- Carries the two thumb slides of a hand therapy unit, one on each side, under its chassis.
- Datum: the chassis's underside, midway between two M5 threads that lie ±27 mm to the sides.
- Each slide has a flat underside that falls outward at 15 degrees. Its two M4 threads are at (−6, 156) and (5, 194) mm, forward and sideways, 18 and 28 mm below the datum; mirrored on the other side.
- Slide motors of 26 mm diameter hang down at (−33, ±66).
- The housing's floor is 40 mm below the datum.
- A thumb pushes with up to 60 N along its track, about 80 mm above the slide's underside. This bends the part with 5.8 N m at the chassis screws.
- Indoors, enclosed; 80 a year.

One strip that reaches from slide to slide needs only two bends, each of 15 degrees, 90 mm from the middle. That makes it a laser-cut blank of 4 mm stainless 304, bent and passivated. Both slides then share two screws in the chassis.

The strip is 24 mm wide at the middle and stays in front of the motors, with about 7 mm of air. Further out it swings back to get under the slides' screws. It ends 11 mm beyond the outer ones, about 5 mm above the housing's floor.

The weakest place is at the chassis screws, where the holes leave 18.5 mm: 5.8 N m / 49 mm³ = 118 MPa, a little over half of what 304 takes before it yields. Stiffness is the price of a thin strip. At full thumb force it gives about 2 mm at the slides.

The model, in build123d:

```python
"""Thumb bridge. Its x counts from the product's origin: the brief's datum lies at (466, 0, 0)."""

import math
from build123d import *

BRACKET_T = 12
BRACKET_Z = (552, 624)
RIM_Z = 548
WING_SLOPE = 15
LEDGE_AT = (96, 61)  # distance from the middle, and the height of the thumb track's ledge there, over RIM_Z
FINGER_STROKE, THUMB_STROKE, THUMB_SWEEP, THUMB_X = 120, 90, 16, 444
CARRIER_T = 6
STROKE_START = 20
RAIL_OVER = 2.5
RAIL_PITCH = 20
GUIDE = (40, 20, 10)
BEAM_W = 9
BLADE_T = 2
BLADE_V = BEAM_W / 2 + BLADE_T / 2
LEDGE_W = 39
THUMB_POST = (-8, 6)
CHASSIS_Z = BRACKET_Z[0] + BRACKET_T
BRIDGE_T = 4
BRIDGE_SCREWS = [(466, -27), (466, 27)]
UP = (0, 0, 1)
DOWN = (0, 0, -1)
AHEAD = (1, 0, 0)
FAR = (0, 1, 0)
CLEAR = {3: 3.4, 4: 4.5, 5: 5.5, 6: 6.6, 8: 9}
CUT, KEEP = Mode.SUBTRACT, Mode.INTERSECT


def sin(degrees):
    return math.sin(math.radians(degrees))


def cos(degrees):
    return math.cos(math.radians(degrees))


def tan(degrees):
    return math.tan(math.radians(degrees))


def outline(corners, plane=Plane.XY):
    """A face from its corners (x, y) or (x, y, radius)."""
    points, runs = [Vector(c[0], c[1]) for c in corners], []
    for k, p in enumerate(points):
        r = corners[k][2] if len(corners[k]) > 2 else 0
        a, b = (points[k - 1] - p).normalized(), (points[(k + 1) % len(points)] - p).normalized()
        half = a.get_angle(b) / 2
        runs.append((p + a * (r / tan(half)), p + (a + b).normalized() * (r / sin(half) - r), p + b * (r / tan(half))) if r else (p, p, p))
    edges = []
    for (a, m, b), following in zip(runs, runs[1:] + runs[:1]):
        if (a - b).length > 1e-6:
            edges.append(Edge.make_three_point_arc(a, m, b))
        if (following[0] - b).length > 1e-6:
            edges.append(Edge.make_line(b, following[0]))
    face = Face(Wire(edges))
    return plane * (face if face.normal_at().Z > 0 else -face)


def both_sides(half):
    """The corners of an outline that is symmetric about y = 0, from those on the near side."""
    return half + [(c[0], -c[1], *c[2:]) for c in reversed(half) if c[1]]


def prism(corners, start, end, axis="Z", mode=Mode.ADD):
    """Extrudes an outline along an axis. Its corners are (x, y) for Z, (x, z) for Y and (y, z) for X."""
    plane = {"Z": Plane.XY.offset(start), "Y": Plane.XZ.offset(-start), "X": Plane.YZ.offset(start)}[axis]
    extrude(outline(corners, plane), end - start, dir={"Z": UP, "Y": FAR, "X": AHEAD}[axis], mode=mode)


def holes(d, points, way, depth, sink=0, counterbore=None):
    """Drills from each point along the way. sink: diameter of a 90 degree countersink; counterbore: (diameter, depth)."""
    mouth = [(sink / 2, 0), (d / 2, (sink - d) / 2)] if sink else [(counterbore[0] / 2, 0), (counterbore[0] / 2, counterbore[1]), (d / 2, counterbore[1])] if counterbore else [(d / 2, 0)]
    tool = Solid.revolve(outline([(0, 0), *mouth, (d / 2, depth), (0, depth)], Plane.XZ), 360, Axis.Z)
    add([Plane(p, z_dir=way) * tool for p in points], mode=CUT)


def level(points, z):
    return [(p[0], p[1], z) for p in points]


def strip(path, t, r):
    """The section of a bent sheet: the path is one face, the thickness lies to its left, r is the inside radius (or a corner's third number)."""
    points, one, other = [Vector(p[0], p[1]) for p in path], [], []
    for k, p in enumerate(points):
        a = (p - points[k - 1]).normalized() if k else (points[1] - p).normalized()
        b = (points[k + 1] - p).normalized() if k < len(points) - 1 else a
        q, turn = p + Vector(-a.Y - b.Y, a.X + b.X) * (t / (1 + a.dot(b))), a.cross(b).Z
        inner = path[k][2] if len(path[k]) > 2 else r
        radii = (0, 0) if abs(turn) < 1e-9 else (inner + t, inner) if turn > 0 else (inner, inner + t)
        one.append((p.X, p.Y, radii[0]))
        other.append((q.X, q.Y, radii[1]))
    return one + other[::-1]


def track_frame(side):
    """A thumb track on its ledge: x runs outward along the slot from the post's innermost place, z stands square to the ledge."""
    out = Vector(sin(THUMB_SWEEP), side * cos(THUMB_SWEEP) * cos(WING_SLOPE), -cos(THUMB_SWEEP) * sin(WING_SLOPE))
    return Plane((THUMB_X, side * LEDGE_AT[0], LEDGE_AT[1]), x_dir=out, z_dir=(0, side * sin(WING_SLOPE), cos(WING_SLOPE)))


RAIL_START = STROKE_START - RAIL_OVER


def rail_length(stroke):
    return round(stroke + GUIDE[0] + 2 * RAIL_OVER)


def rail_holes(stroke):
    count = int((rail_length(stroke) - 10) // RAIL_PITCH) + 1
    first = RAIL_START + (rail_length(stroke) - (count - 1) * RAIL_PITCH) / 2
    return [first + k * RAIL_PITCH for k in range(count)]


def carrier_screws(stroke):
    us = rail_holes(stroke)
    return [us[1 if stroke == FINGER_STROKE else 3] + RAIL_PITCH / 2, us[-1] - RAIL_PITCH / 2]


def thumb_frame(side):
    """Where a thumb's slide lies in the product."""
    track = track_frame(side)
    motor = track.from_local_coords((-STROKE_START - sum(THUMB_POST) / 2, side * BLADE_V, -LEDGE_W))
    return Plane(motor + Vector(0, 0, RIM_Z), x_dir=track.x_dir, z_dir=track.z_dir)


def bridge_screws(side):
    return [thumb_frame(side).from_local_coords((u, 0, -CARRIER_T)) for u in carrier_screws(THUMB_STROKE)]


seat = bridge_screws(1)[0]
knee, tip = seat.Y - (CHASSIS_Z - seat.Z) / tan(WING_SLOPE), bridge_screws(1)[1].Y + 11
drop = (tip - knee) * tan(WING_SLOPE)
with BuildPart() as bridge:
    prism(strip([(tip, -drop), (knee, 0), (-knee, 0), (-tip, -drop)], BRIDGE_T, BRIDGE_T), 400, 500, "X")
    prism(both_sides([(454, -110, 20), (447, -155, 20), (457, -tip - 5), (482, -tip - 5), (474, -150, 20), (474, -80, 10), (478, -70, 10)]), -50, 5, mode=KEEP)
    holes(CLEAR[5], level(BRIDGE_SCREWS, 0), DOWN, BRIDGE_T)
    for side in (-1, 1):
        holes(CLEAR[4], [p - Vector(0, 0, CHASSIS_Z) for p in bridge_screws(side)], -thumb_frame(side).z_dir, BRIDGE_T)

result = bridge.part
```
